Bare, wet feet need something kinder than steel on a boat ladder's steps. The step is a hollow bar, 30 mm wide and 13 mm high with rounded sides, flat over 166 mm of its length, with 1.5 mm walls. Measured from its middle, it has a 7.6 mm hole in the top and a 3.8 mm hole in the bottom, in line, 58 mm to each side. The foot surface has to be at least 150 mm long and 30 mm front to back, and fit between rails that are 210 mm apart. A climber can put 1,800 N on it, and it must not lift or rock when a foot catches its edge. Sun, salt and 80,000 pieces a year complete the picture.

The bar carries the load, so the tread only has to spread it: 2.5 mm of polypropylene lies over the steel. PP shrugs off salt water, and black suits the sun. Injection moulding fits the volume.

The tread is 166 mm long, 36 mm deep and 18.8 mm high over its ribs. A groove 30.6 mm wide at its mouth straddles the bar, so a foot on the edge can't roll it. The sides lean 1 degree for the mould, and the top edges are rounded at 7 mm for bare feet.

On a smooth top a wet foot can slip. Five raised ribs therefore run along its length, each 150 mm long, 1.5 mm wide and 0.8 mm high, with edges rounded at 0.4 mm. At 4 mm between centres they take up 17.5 mm of the 21.6 mm that is flat from front to back.

Two 7.2 mm bosses pass through the bar's top holes and end 0.2 mm above its floor. A 3.5 × 13 mm tapping screw from below draws each one down, with no screw head underfoot. The 2.8 mm pilot holes run 0.6 mm past the screw's tip and leave about 1.9 mm of skin on top.

The part in FreeCAD (millimetres):

```python
"""Tread."""

import math

import FreeCAD as App
import Part
from FreeCAD import Vector

WALL = 1.5
FLAT_L, FLAT_W, FLAT_H = 166, 30, 13
TREAD_W, TREAD_H, TREAD_EDGE, TREAD_RIM, TREAD_END = 36, 18, 7, 2, 1.5
RIB_L, RIB_W, RIB_H, RIB_EDGE, RIB_PITCH = 150, 1.5, 0.8, 0.4, 4  # five on top, for wet feet
TREAD_PLAY, PILOT_SPARE = 0.2, 0.6  # beside the rung and under the bosses; beyond each screw's tip
BOSS_D = 7.2
BOSS_X = 58
BOSS_PILOT = 2.8
SCREW_L = 13
DRAFT = 0.6


def drafted_block(length, width, height, draft, base):
    """A block standing centred on base, its four sides leaning in by draft degrees."""
    x, y = length / 2, width / 2
    inset = height * math.tan(math.radians(draft))
    block = Part.makeWedge(
        -x, 0, -y, -y + inset, -x + inset, x, height, y, y - inset, x - inset
    )
    # a wedge narrows along Y, so stand it up
    block.rotate(Vector(0, 0, 0), Vector(1, 0, 0), 90)
    return block.translated(base)


def drafted_pin(diameter, height, base, direction):
    """A round pin that narrows by DRAFT away from its base."""
    radius = diameter / 2
    tip = radius - height * math.tan(math.radians(DRAFT))
    return Part.makeCone(radius, tip, height, base, direction)


def long_edges(shape):
    """The edges that run the whole length, centred on x = 0."""
    return [e for e in shape.Edges if abs(e.CenterOfMass.x) < 1]


def tread_seat():
    """The groove for the rung, along the tread's underside."""
    height = (TREAD_H + FLAT_H) / 2
    bottom = -TREAD_H / 2
    half = FLAT_W / 2 + 1.5 * TREAD_PLAY
    half_top = half - height / math.tan(math.radians(89))
    outline = Part.makePolygon([
        Vector(-FLAT_L, -half, bottom),
        Vector(-FLAT_L, half, bottom),
        Vector(-FLAT_L, half_top, bottom + height),
        Vector(-FLAT_L, -half_top, bottom + height),
        Vector(-FLAT_L, -half, bottom),
    ])
    seat = Part.Face(outline).extrude(Vector(2 * FLAT_L, 0, 0))
    return seat.makeFillet(
        FLAT_H / 2, [e for e in long_edges(seat) if e.CenterOfMass.z > 0]
    )


tread = drafted_block(FLAT_L, TREAD_W, TREAD_H, 1, Vector(0, 0, -TREAD_H / 2))
tread = tread.makeFillet(
    TREAD_EDGE, [e for e in long_edges(tread) if e.CenterOfMass.z > 0]
)
tread = tread.makeFillet(
    TREAD_RIM, [e for e in long_edges(tread) if e.CenterOfMass.z < 0]
)
tread = tread.makeFillet(
    TREAD_END, [e for e in tread.Edges if abs(e.CenterOfMass.x) > 1]
)
tread = tread.cut(tread_seat())

ribs = []
for n in (-2, -1, 0, 1, 2):
    rib = drafted_block(RIB_L, RIB_W, RIB_H, DRAFT, Vector(0, n * RIB_PITCH, TREAD_H / 2))
    upper = [e for e in rib.Edges if e.CenterOfMass.z > TREAD_H / 2 + RIB_H / 4]
    ribs.append(rib.makeFillet(RIB_EDGE, upper))

bosses = [
    drafted_pin(
        BOSS_D, FLAT_H - WALL - TREAD_PLAY, Vector(x, 0, FLAT_H / 2), Vector(0, 0, -1)
    )
    for x in (-BOSS_X, BOSS_X)
]
pilots = [
    drafted_pin(
        BOSS_PILOT, SCREW_L + PILOT_SPARE, Vector(x, 0, -FLAT_H / 2), Vector(0, 0, 1)
    )
    for x in (-BOSS_X, BOSS_X)
]

result = tread.fuse(ribs + bosses).cut(pilots).removeSplitter()
Part.show(result)
```
